Each robot sweeper comes with two of these wiping pads, one fitted and one spare, so 200,000 are needed a year. The pad fills the 1 mm between the floor and a backing plate under the rear half of the robot, and is held by eight hook patches, 10 mm square, centred at x -27 (y ±14 and ±42), x -38 (y ±74) and x -81 (y ±24) from the body's centre, x forward. Two wheels, 24 mm across and 8 mm wide, reach the floor through it at x -52, y ±53, air slots begin at 96 mm radius, and it should wipe at least 160 mm of width, pressed down by only 0.16 N, and come off by hand.

Nonwoven felt does two jobs here: it picks up dust under very light pressure, and its nap catches in the hook patches, so the pad needs no fastening of its own and peels off. At 1 mm thick it fills the gap under the plate.

The outline is a segment of a circle of 93 mm radius, 78 mm deep with a straight front edge. It wipes 183 mm, covers all eight patches and stays inside the air slots.

Two windows of 14 × 22 mm let the wheels through with 3 mm on each side, so a pad put on slightly crooked doesn't rub them. The outer corners are rounded by 1 mm and the windows' by 0.5 mm.

All of this is a flat outline, so one stroke of a steel-rule die cuts a pad from the sheet, windows included.

The model, in FreeCAD:

```python
"""Mop pad. The origin is on the floor at the middle of the straight front edge, 18 mm behind the body's centre; y points to the robot's rear and x to its left."""

import math

import FreeCAD as App
import Part
from FreeCAD import Vector

IDLE_Y = 53.0
PAD_R, PAD_DEPTH, PAD_T, WINDOW_W, WINDOW_L, WINDOW_AT = 93.0, 78.0, 1.0, 14.0, 22.0, 34.0
CORNER_R = 1.0

# The corner arcs touch the front edge and the inside of the big arc
centre_y = PAD_DEPTH - PAD_R
corner_x = math.sqrt((PAD_R - CORNER_R) ** 2 - (CORNER_R - centre_y) ** 2)
scale = PAD_R / (PAD_R - CORNER_R)
touch_x = corner_x * scale
touch_y = centre_y + (CORNER_R - centre_y) * scale

front_left = Vector(-corner_x, 0, 0)
front_right = Vector(corner_x, 0, 0)
arc_left = Vector(-touch_x, touch_y, 0)
arc_right = Vector(touch_x, touch_y, 0)

outline = Part.Wire([
    Part.LineSegment(front_left, front_right).toShape(),
    Part.Arc(front_right, Vector(corner_x + CORNER_R, CORNER_R, 0), arc_right).toShape(),
    Part.Arc(arc_right, Vector(0, PAD_DEPTH, 0), arc_left).toShape(),
    Part.Arc(arc_left, Vector(-corner_x - CORNER_R, CORNER_R, 0), front_left).toShape(),
])
pad = Part.Face(outline).extrude(Vector(0, 0, PAD_T))

for x in (-IDLE_Y, IDLE_Y):
    window = Part.makeBox(WINDOW_W, WINDOW_L, PAD_T,
                          Vector(x - WINDOW_W / 2, WINDOW_AT - WINDOW_L / 2, 0))
    upright = [e for e in window.Edges if abs(e.CenterOfMass.z - PAD_T / 2) < 1e-4]
    pad = pad.cut(window.makeFillet(0.5, upright))

result = pad
Part.show(result)
```
